A 7 g loudspeaker lies face down in a shallow seat inside a toy's head. Something must hold it there, without rattle, through falls from a table.

Datum: the speaker's axis, with heights above the back of its magnet.

- Magnet: 18 mm across.
- Two posts, 5 mm across, stand 24.5 mm to either side and end 1.0 mm above the magnet; each takes a 2.3 mm tapping screw with a 4.4 mm head.
- A self-adhesive foam pad, 14 x 7 x 1.5 mm, lies on the magnet and should be squeezed by about a third.
- The space above is open for 10 mm.
- 100,000 a year, at the lowest piece cost.

The posts already stand 1 mm above the magnet, so a flat-bottomed bar across them squeezes the 1.5 mm pad to 1.0, which is the third that is asked. No step or adjustment is needed.

I make the bar 7 wide, like the pad, and 56 long, with 2.6 mm holes for the screws. ABS, 1.5 thick, moulds quickly with everything in one half of the tool.

A plain strip over a 49 mm span would bow and let the pad relax. A rib 1.2 wide and 1.8 high along the top more than triples its stiffness for very little material. The rib is 40 long, so it ends 4.5 short of each hole's centre and leaves the screw heads a flat seat.

The model, in FreeCAD:

```python
"""Speaker clamp. z = 0 is its underside, which lies on the posts, 1.0 above the back of the magnet."""

import math

import FreeCAD as App
import Part
from FreeCAD import Vector

CLEAR_D = 2.6
FLOOR = 1.5
CLAMP_X = 24.5


def rounded_rectangle(length, width, radius, z):
    x, y = length / 2 - radius, width / 2 - radius
    up = Vector(0, 0, 1)
    return Part.Wire([
        Part.makeCircle(radius, Vector(x, -y, z), up, 270, 360),
        Part.makeLine(Vector(x + radius, -y, z), Vector(x + radius, y, z)),
        Part.makeCircle(radius, Vector(x, y, z), up, 0, 90),
        Part.makeLine(Vector(x, y + radius, z), Vector(-x, y + radius, z)),
        Part.makeCircle(radius, Vector(-x, y, z), up, 90, 180),
        Part.makeLine(Vector(-x - radius, y, z), Vector(-x - radius, -y, z)),
        Part.makeCircle(radius, Vector(-x, -y, z), up, 180, 270),
        Part.makeLine(Vector(-x, -y - radius, z), Vector(x, -y - radius, z)),
    ])


def make_speaker_clamp():
    # A ribbed bar across the magnet
    r = 7 / 2
    outline = Part.Wire([
        Part.makeLine(Vector(-CLAMP_X, -r, 0), Vector(CLAMP_X, -r, 0)),
        Part.Arc(Vector(CLAMP_X, -r, 0), Vector(CLAMP_X + r, 0, 0), Vector(CLAMP_X, r, 0)).toShape(),
        Part.makeLine(Vector(CLAMP_X, r, 0), Vector(-CLAMP_X, r, 0)),
        Part.Arc(Vector(-CLAMP_X, r, 0), Vector(-CLAMP_X - r, 0, 0), Vector(-CLAMP_X, -r, 0)).toShape(),
    ])
    clamp = Part.Face(outline).extrude(Vector(0, 0, FLOOR))
    for x in (-CLAMP_X, CLAMP_X):
        clamp = clamp.cut(Part.makeCylinder(CLEAR_D / 2, FLOOR + 2, Vector(x, 0, -1)))

    # The rib's sides lean in by 2 degrees
    inset = 1.8 * math.tan(math.radians(2))
    length = 2 * CLAMP_X - 9
    rib = Part.makeLoft([
        rounded_rectangle(length, 1.2, 0.5, FLOOR),
        rounded_rectangle(length - 2 * inset, 1.2 - 2 * inset, 0.5 - inset, FLOOR + 1.8),
    ], True, True)
    return clamp.fuse(rib).removeSplitter()


result = make_speaker_clamp()
Part.show(result)
```
